- Negative electrode of a wound, flat lithium-ion cell; it takes up lithium from an LCO cathode on every charge, at up to 1 A.
- Datum: the roll's middle. The flats are 48 mm long between half-round bends, and turns count from the core.
- The cathode is 48 mm wide on the same centreline and holds 1.36 mAh/cm² a face. Its inward face is coated in turns 4 to 11 and its outward face in turns 3 to 10; the next anode turn lies outside it. Both coatings start and stop 9 mm right of the datum.
- A nickel tab, 9 x 0.1 mm, is welded to the inward face in turn 1, centred 12 mm left of the datum.
- The winding mandrel grips this strip first.
- Lithium must never plate out as metal.
- 50,000 a year.

Copper foil does not alloy with lithium, so graphite is coated on both faces of a 10 µm copper strip, calendered, slit and wound. At 50.5 mm wide, the foil carries 1 / 0.505 = 2.0 A/mm².

To prevent plating, graphite must extend past the LCO everywhere. The width gives 1.25 mm a side. Both coatings cover turns 4 to 11 and end 16 mm from the middle, 7 mm beyond the LCO.

The first three turns stay bare. They give the mandrel its grip and the tab clean copper, and keep graphite out of the smallest bends.

Each 32 µm coating holds about 1.16 times the facing LCO on the flats. In the first coated bend, where LCO lies outside graphite, the ratio falls to about 0.9 by foil length, and it stays below 1 up to the fourth. There the graphite cannot take up all the lithium that faces it, so the anode as drawn misses the plating need by up to 10%. The cathode's designer is asked for polyester cell tape, 6 mm wide and 0.025 mm thick, over the LCO's inward face at each of these four bends, across the cathode's full width. It must be added before the cell is made. That costs 4 x 0.6 x 4.8 x 1.36 = 16 mAh. Two tapes lie inside each later bend and push it out by 2 x 0.025 = 0.05 mm. Beside the bends the roll grows by 0.1 mm; over the tabs, where it is thickest, it does not. The models of anode, separator and cathode still lack the tape and this rise, which must be drawn in all three together. The taped bends still need a plating test.

The part in build123d (millimetres):

```python
"""Anode. Graphite on both faces of copper foil; the bare leader carries the negative tab."""

from itertools import pairwise
from build123d import *

TAB_T = 0.1
AL_FOIL, LCO, CU_FOIL, GRAPHITE, SEPARATOR = 0.016, 0.027, 0.01, 0.032, 0.025
ANODE_W = 50.5
FLAT = 48
ANODE_TURNS, CATHODE_TURNS = 11, 10
GAP = 0.01  # what pressing leaves open of the mandrel's slot, and behind the anode's end
WELD_TAPE_T = 0.03
TAPE_T = 0.025
STEP_X, LCO_X, TAPE_X, GRAPHITE_X, HEAD_X = 2.5, 9, 14, 16, 19
QUARTERS = [(1, -1), (-1, -1), (-1, 1), (1, 1)]
ENTRY, STOP = 8, 4 * ANODE_TURNS
COATED, TAIL = range(ENTRY + 4, STOP), ENTRY + 4 * CATHODE_TURNS - 1
PLIES = {  # from the inside outward: thickness, the quarters that hold it, and how far from the middle it begins and ends
    "gap": (GAP, [2, 3, STOP]),
    "upper crank tape": (WELD_TAPE_T, [1]),
    "negative tab": (TAB_T, [1]),
    "inner graphite": (GRAPHITE, COATED, GRAPHITE_X, GRAPHITE_X),
    "copper": (CU_FOIL, range(STOP), GRAPHITE_X, GRAPHITE_X),
    "outer graphite": (GRAPHITE, COATED, GRAPHITE_X, GRAPHITE_X),
    "lower crank tape": (WELD_TAPE_T, [1]),
    "inner separator": (SEPARATOR, range(1, STOP + 3), STEP_X, STEP_X),
    "inner weld tape": (WELD_TAPE_T, [STOP]),
    "inner edge tape": (TAPE_T, [ENTRY, COATED[0], COATED[-1]]),
    "inner LCO": (LCO, COATED, LCO_X, LCO_X),
    "aluminium": (AL_FOIL, range(ENTRY, TAIL + 1), HEAD_X, TAPE_X),
    "outer LCO": (LCO, range(ENTRY, STOP - 4), LCO_X, LCO_X),
    "outer edge tape": (TAPE_T, [ENTRY, COATED[-1] - 4]),
    "positive tab": (TAB_T, [STOP]),
    "outer weld tape": (WELD_TAPE_T, [STOP]),
    "outer separator": (SEPARATOR, range(1, STOP - 1), STEP_X, STEP_X),
    "closing tape": (TAPE_T, [TAIL]),
}


def level(name, quarter):
    """(inner z, outer z) of a ply in that quarter, from the core: it lies tight on all that was wound before it."""
    stack = [(ply, q) for q in range(quarter % 4, quarter + 1, 4) for ply in PLIES if q in PLIES[ply][1]]
    z = sum(PLIES[ply][0] for ply, _ in stack[:stack.index((name, quarter))])
    return [QUARTERS[quarter % 4][1] * height for height in (z, z + PLIES[name][0])]


def stations(name):
    """A ply's course: its inner and outer point, (x, z), at both ends of each quarter."""
    _, quarters, start, end = PLIES[name]
    course = [[q, x] for q in quarters for x in ((STEP_X, FLAT / 2) if q % 2 else (FLAT / 2, STEP_X))]
    course[0][1], course[-1][1] = start, end
    return [[(QUARTERS[q % 4][0] * x, z) for z in level(name, q)] for q, x in course]


def winding(width, *names):
    """Plies wound about y: flats joined by half circles. Plies that lie on each other are drawn as one"""
    with BuildPart() as wound:
        with BuildSketch(Plane.XZ.offset(-width / 2)):
            for course in map(stations, names):
                for half_turn in (course[k:k + 5] for k in range(0, len(course) - 1, 4)):
                    with BuildLine():
                        for face in zip(*half_turn):
                            for a, b in pairwise(face):
                                TangentArc(a, b, tangent=(a[0], 0)) if a[0] == b[0] else Line(a, b)
                        Line(half_turn[0])
                        Line(half_turn[-1])
                    make_face()
        extrude(amount=width)
    return wound.part


result = winding(ANODE_W, "outer graphite", "inner graphite", "copper")
```
